This is the first reduction behind a small toy motor: one turn of the shaft must move a 24-tooth wheel by one tooth. 100,000 a year.

Measure from the motor's front face. A bearing boss stands 1.6 mm out and does not turn. The shaft is 2 mm across, knurled, and ends at 9 mm. The wheel is acetal with straight teeth, module 0.5, pressure angle 20 degrees, and 3.5 mm wide. Its axis crosses the shaft's at right angles, 8.6 mm ahead of the face and 9.1 mm to the side. The wheel's teeth already carry the backlash.

The motor runs at about 7,000 rpm, greased, in a closed case. When the drive is blocked, the wheel takes up to 10 mN m before a clutch further on lets go. The part must neither turn nor creep on the shaft.

One tooth a turn means a single thread with a lead of π × 0.5 = 1.57 mm. A pitch diameter of 6 mm puts the wheel at (12 + 6)/2 = 9 mm, which leaves 0.1 mm of play in the 9.1 given.

I mould it in PA6, which runs well against acetal. Split jaws form the thread and a slide forms the bore. The root is 4.75 mm across, so 1.4 mm of wall remains round the shaft.

The bore is 1.97 mm, pressed on the 2 mm knurl. The blocked wheel pushes along the thread with 10/6 = 1.7 N, which the knurl has to hold.

At 9.4 mm long and starting 0.5 mm clear of the boss, it grips 6.9 mm of shaft and reaches 2.9 mm past the wheel's axis. Both ends taper over 0.8 mm, so the thread still runs full 2.1 mm past that axis, where the last contact lies about 1.4 mm out.

The part in CadQuery (millimetres):

```python
"""Worm. Its axis is z; z = 0 is the end toward the motor, 2.1 mm ahead of the motor's front face, and z points away from the motor."""

import math
import cadquery as cq

PIN_GRIP = 0.03  # on the diameter; the shaft is also knurled
MODULE = 0.5
PRESSURE = 20
WORM_D, WORM_L = 6, 9.4
MOTOR_SHAFT = 2

LEAD = math.pi * MODULE

root, tip, slope = WORM_D / 2 - 1.25 * MODULE, WORM_D / 2 + MODULE, math.tan(math.radians(PRESSURE))
half = lambda radius: LEAD / 4 + (radius - WORM_D / 2) * slope  # the wheel's teeth give the backlash
helix = cq.Wire.makeHelix(LEAD, LEAD, WORM_D / 2)
groove = (
    cq.Workplane("XZ")
    .polyline([(root, -half(root)), (tip + 0.1, -half(tip + 0.1)), (tip + 0.1, half(tip + 0.1)), (root, half(root))])
    .close()
    .sweep(cq.Workplane(obj=helix), isFrenet=True, transition="transformed", clean=False)
)

worm = (
    cq.Workplane("XZ")
    .polyline([(0, 0), (root - 0.1, 0), (tip, 0.8), (tip, WORM_L - 0.8), (root - 0.1, WORM_L), (0, WORM_L)])
    .close()
    .revolve(360, (0, 0, 0), (0, 1, 0))
    .rotate((0, 0, 0), (0, 0, 1), 40)
)
for k in range(-1, 7):
    worm = worm.cut(groove.translate((0, 0, k * LEAD)))

# pressed on the motor's knurled 2 mm shaft
bore = cq.Workplane("XY", origin=(0, 0, -1)).circle((MOTOR_SHAFT - PIN_GRIP) / 2).extrude(WORM_L + 2)
result = worm.cut(bore)
```
